The part is the shaft of a drone's outrunner motor, which turns at up to 3,700 rpm. Heights are from the lower face of the lower bearing.

Two 12 × 24 × 6 mm ball bearings sit at 0 to 6 and 28 to 34 mm. Above them the rotor's cast bell has a 12 mm bore from 34.6 to 47 mm, then a recess 16.2 mm across up to its top at 50 mm, and must be fixed to the shaft. The propeller hub is screwed to the bell. Its 16.1 mm hole, from 50 to 55 mm, has to be centred by the shaft. From below, an M5 screw with a washer holds the shaft against the lower bearing.

The propeller lifts with up to 175 N. Torque goes from bell to hub directly and doesn't pass through the shaft. Water and fertiliser get in through the bell's vents. Every gram counts. We need four per craft, 8,000 a year.

Since the shaft carries lift and keeps things in line but transmits no torque, it can be slim and hollow. I turn it from 303 stainless, which machines well and withstands the wet.

The journal is 12 mm, a close sliding fit in both bearings. Inside the bell it grows by 0.03 mm for a press fit, starting 1 mm above the bore's lower end so that it enters straight. A 16 mm head sits in the bell's recess. Lift pulls the bell up against this head, so 175 N never relies on the press fit. The same head stands up into the hub's hole and centres the propeller.

A bore of 8 mm, 36 mm deep from the top, leaves a 2 mm wall and takes out about 14 g. It stops short of the M5 thread in the lower end, which is 11 mm long.

CAD program (CadQuery, mm):

```python
"""Motor shaft. The lower face of the lower bearing, from which the brief measures heights, is at z = 59; z points up."""

from math import radians, tan
import cadquery as cq

BEARING = (12, 24, 6)  # 6901
BEARING_Z = (59, 87)
BELL_NOSE = 93.6
SHAFT_HEAD, SHAFT_SHOULDER, SHAFT_BORE = (16, 114), 106, (8, 36)

r, (head, top), end = BEARING[0] / 2, SHAFT_HEAD, BEARING_Z[0]
part = (
    cq.Workplane("XZ")
    .polyline([(0, top), (head / 2 - 0.5, top), (head / 2, top - 0.5), (head / 2, SHAFT_SHOULDER), (r + 0.015, SHAFT_SHOULDER), (r + 0.015, BELL_NOSE + 1), (r, BELL_NOSE + 0.5), (r, end + 0.5),
               (r - 0.5, end), (2.5, end), (2.5, end + 11), (2.1, end + 11), (2.1, end + 14), (0, end + 15.3)])
    .close()
    .revolve(360, (0, 0, 0), (0, 1, 0))
)

d, depth = SHAFT_BORE
bore = (
    cq.Workplane("XZ")
    .polyline([(0, top), (d / 2, top), (d / 2, top - depth + d / 2 / tan(radians(59))), (0, top - depth)])
    .close()
    .revolve(360, (0, 0, 0), (0, 1, 0))
)

result = part.cut(bore)
```
